Two intermediate shafts slow a robot vacuum's side brush from 5,600 to about 170 rpm, and one gear design shall serve both shafts of both brushes: 400,000 a year. The motor's pinion has 12 teeth, module 0.5, shift +0.3; the output gear has 32, shift -0.3. From motor to output the axes are 13.5, 13.5 and 11 mm apart. Heights from the gearbox's outer face: motor pinion 8.0 to 11.0, output gear 2.1 to 5.0. The gears turn on fixed 2 mm pins, between bosses at 5.25 and 10.95 on the first shaft and 2.35 and 8.05 on the second; the second shaft's upper boss is 4 mm wide. A jam puts 0.12 N m on the output, normal sweeping 0.03. The box is greased and closed.

At module 0.5 a distance of 13.5 mm means 54 teeth in a pair: 42 on the wheel and 12 on the pinion. Two such stages and the last one give 3.5 × 3.5 × 2.67 = 33 to 1. The wheel's 10.85 mm tip radius also passes the second shaft's boss.

Wheel and pinion are moulded together in acetal, which runs well on a steel pin. The wheel is 2.5 mm wide and the whole gear 5.4 long, which leaves 0.3 mm of end play on either shaft. The pinion's teeth are shifted outward by 0.3, which thickens their roots; the wheel's are shifted inward to match. The bore is 2.1 mm, and a recess 0.9 deep thins the web.

In a jam the last pinion carries 0.12 / 0.008 = 15 N, about 40 MPa at its roots over 2.5 mm of face. Sharing one design makes acetal run on acetal between the two shafts. There the force is only about 1 N in normal use, and grease helps.

The part in CadQuery (millimetres):

```python
"""Brush gear. Drawn wheel down, with the wheel's outer face on z = 0; it is fitted wheel up, with that face at height 10.8 on the first shaft and 7.9 on the second."""

import math
import cadquery as cq

PINION = 12
FINE = 0.5
SHIFT = 0.3
GEAR_BORE = 2.1
BRUSH_TEETH = 42
BRUSH_LEVELS = ((8.3, 10.8), (5.4, 7.9), (2, 5))


def polar(r, angle):
    return r * math.cos(math.radians(angle)), r * math.sin(math.radians(angle))


def teeth(module, count, shift, gap_on_x, z=0):
    """Involute spur teeth, 20 degrees, each thinned for backlash. A tooth, or a gap, lies on the x axis."""
    pitch, pressure = module * count / 2, math.radians(20)
    base, root, tip = pitch * math.cos(pressure), pitch - module * (1.25 - shift), pitch + module * (1 + shift)
    middle = (2 * base + tip) / 3

    def involute(a):
        return math.tan(a) - a

    def half(r):
        thickness = module * (math.pi / 2 + 2 * shift * math.tan(pressure) - 0.1)
        return math.degrees(thickness / (2 * pitch) + involute(pressure) - involute(math.acos(min(base / r, 1))))

    step = 360 / count
    first = gap_on_x * step / 2
    outline = cq.Workplane("XY", origin=(0, 0, z)).moveTo(*polar(root, first - half(root)))
    for k in range(count):
        mid = first + k * step
        outline = (
            outline.lineTo(*polar(base, mid - half(base)))
            .threePointArc(polar(middle, mid - half(middle)), polar(tip, mid - half(tip)))
            .lineTo(*polar(tip, mid + half(tip)))
            .threePointArc(polar(middle, mid + half(middle)), polar(base, mid + half(base)))
            .lineTo(*polar(root, mid + half(root)))
        )
        if k < count - 1:
            outline = outline.lineTo(*polar(root, mid + step - half(root)))
    return outline.close()


def cluster(module, count, wheel, small_module, small):
    """A wheel of the height wheel, with a pinion on top of it that ends at small."""
    recess = (
        cq.Workplane("XY", origin=(0, 0, wheel))
        .circle(module * (count - 7) / 2)
        .circle(small_module * (PINION + 4) / 2)
        .extrude(-0.9)
    )
    pinion = teeth(small_module, PINION, SHIFT, False, wheel).extrude(small - wheel)
    bore = cq.Workplane("XY", origin=(0, 0, -1)).circle(GEAR_BORE / 2).extrude(small + 2)
    return teeth(module, count, -SHIFT, True).extrude(wheel).cut(recess).union(pinion).cut(bore)


(a0, a1), (b0, _), _ = BRUSH_LEVELS

result = cluster(FINE, BRUSH_TEETH, a1 - a0, FINE, a1 - b0)
```
